A foot pump on the base of a plastering machine hangs beside this bearer, which runs from the rear face of the front cross member, taken as zero, to the front face of the rear one at 378 mm; both are 30 mm high. The pump's flange lies flat against the bearer's left side, with 9 mm holes at 138 and 293 mm, halfway up, and its valve block passes directly under the level of the members' underside. A boot presses the pedal with 300 N, 95 mm in front of zero and 12 mm left of the flange face, thousands of times a year among wet mortar. The yearly need is 300.

The pedal's force acts well in front of both bolts: the front one carries 300 × 388 / 155 = 750 N and the rear one 450 N the other way. With the flange on the side of the bearer, both bolts work in shear and little pries at the pump.

A mild steel tube, 40 x 30 x 2, fills the height between the members' faces and leaves the valve block its room. The largest bending moment is about 52 N m at the front bolt, or 22 MPa.

No nut can be held inside a closed tube, so the side wall has two 11 mm holes for M8 rivet nuts. Each is countersunk by 0.5 mm, so that the heads lie flush and the flange seats flat. The tube is sawn to 378 mm, its ends are brushed by 0.3 mm, and it is welded in and powder-coated.

The model, in build123d:

```python
"""Pump tube."""

from functools import cache
from math import acos, sin, tan
from build123d import *

TUBE_W = 50
TUBE_H = 30
SIDE_W = 40
SIDE_WALL = 2
BASE_FRONT = 27
BASE_REAR = 455
PUMP_BOLTS = (190, 345)
RIVET_NUTS, RIVET_NUT_SINK = {5: (7, 10), 8: (11, 14)}, 0.5  # thread: hole and length; the heads lie flush
EDGE_BREAK = 0.3
X, Y, Z = Vector(1, 0, 0), Vector(0, 1, 0), Vector(0, 0, 1)


def outline(*corners):
    """A face through (u, v) corners; a third number rounds that corner."""
    points, runs = [Vector(c[0], c[1]) for c in corners], []
    for k, (corner, p) in enumerate(zip(corners, points)):
        if len(corner) == 2 or not corner[2]:
            runs.append([p])
            continue
        a, b = (points[k - 1] - p).normalized(), (points[(k + 1) % len(points)] - p).normalized()
        half, r = acos(a.dot(b)) / 2, corner[2]
        runs.append([p + a * (r / tan(half)), p + (a + b).normalized() * (r / sin(half) - r), p + b * (r / tan(half))])
    edges = []
    for run, following in zip(runs, runs[1:] + runs[:1]):
        if len(run) == 3:
            edges.append(Edge.make_three_point_arc(*run))
        if (following[0] - run[-1]).length > 1e-6:
            edges.append(Edge.make_line(run[-1], following[0]))
    return Face(Wire(edges))


def rect(u0, u1, v0, v1, r=0):
    return outline((u0, v0, r), (u1, v0, r), (u1, v1, r), (u0, v1, r))


def centred(at, w, h, r=0):
    return rect(at[0] - w / 2, at[0] + w / 2, at[1] - h / 2, at[1] + h / 2, r)


def pad(axis, start, end, *sketches, mode=Mode.ADD):
    """Extrudes sketches along an axis. They are drawn in (y, z) for "x", (x, z) for "y" and (x, y) for "z"."""
    plane, way = {"x": (Plane.YZ.offset(start), X), "y": (Plane.XZ.offset(-start), Y), "z": (Plane.XY.offset(start), Z)}[axis]
    extrude([plane.location * s for s in sketches], end - start, dir=way, mode=mode)


def turn(*profile, at=Location(), mode=Mode.ADD):
    """Revolves a profile of (radius, z) corners."""
    revolve(at * Plane.XZ.location * outline(*profile), Axis(at.position, pointing(at)), mode=mode)


def aim(point, way):
    """A place whose z points the given way."""
    return Plane(origin=point, z_dir=way).location


def pointing(place):
    return (place * Pos(0, 0, 1)).position - place.position


def countersunk(d, head, depth, points, inward):
    for point in points:
        turn((0, 0), (head / 2, 0), (d / 2, (head - d) / 2), (d / 2, depth), (0, depth), at=aim(point, inward), mode=Mode.SUBTRACT)


def rivet_nut_holes(d, points, inward):
    countersunk(RIVET_NUTS[d][0], RIVET_NUTS[d][0] + 2 * RIVET_NUT_SINK, 4, points, inward)


def tube_section(w, h, wall):
    return Face(centred((0, 0), w, h, 2 * wall).outer_wire(), [centred((0, 0), w - 2 * wall, h - 2 * wall, wall).outer_wire()])


def cross_tube(nuts, inward):
    with BuildPart() as tube:
        pad("y", BASE_FRONT + TUBE_W / 2, BASE_REAR - TUBE_W / 2, tube_section(SIDE_W, TUBE_H, SIDE_WALL))
        chamfer(tube.edges().filter_by(Plane.XZ), EDGE_BREAK)
        rivet_nut_holes(8, nuts, inward)
    return tube.part


@cache
def make_pump_tube():
    """It takes the moment of the pedal, through two bolts in shear. Its front end, the brief's zero, lies at y = 52."""
    return cross_tube([(-SIDE_W / 2, y, 0) for y in PUMP_BOLTS], X)


result = make_pump_tube()
```
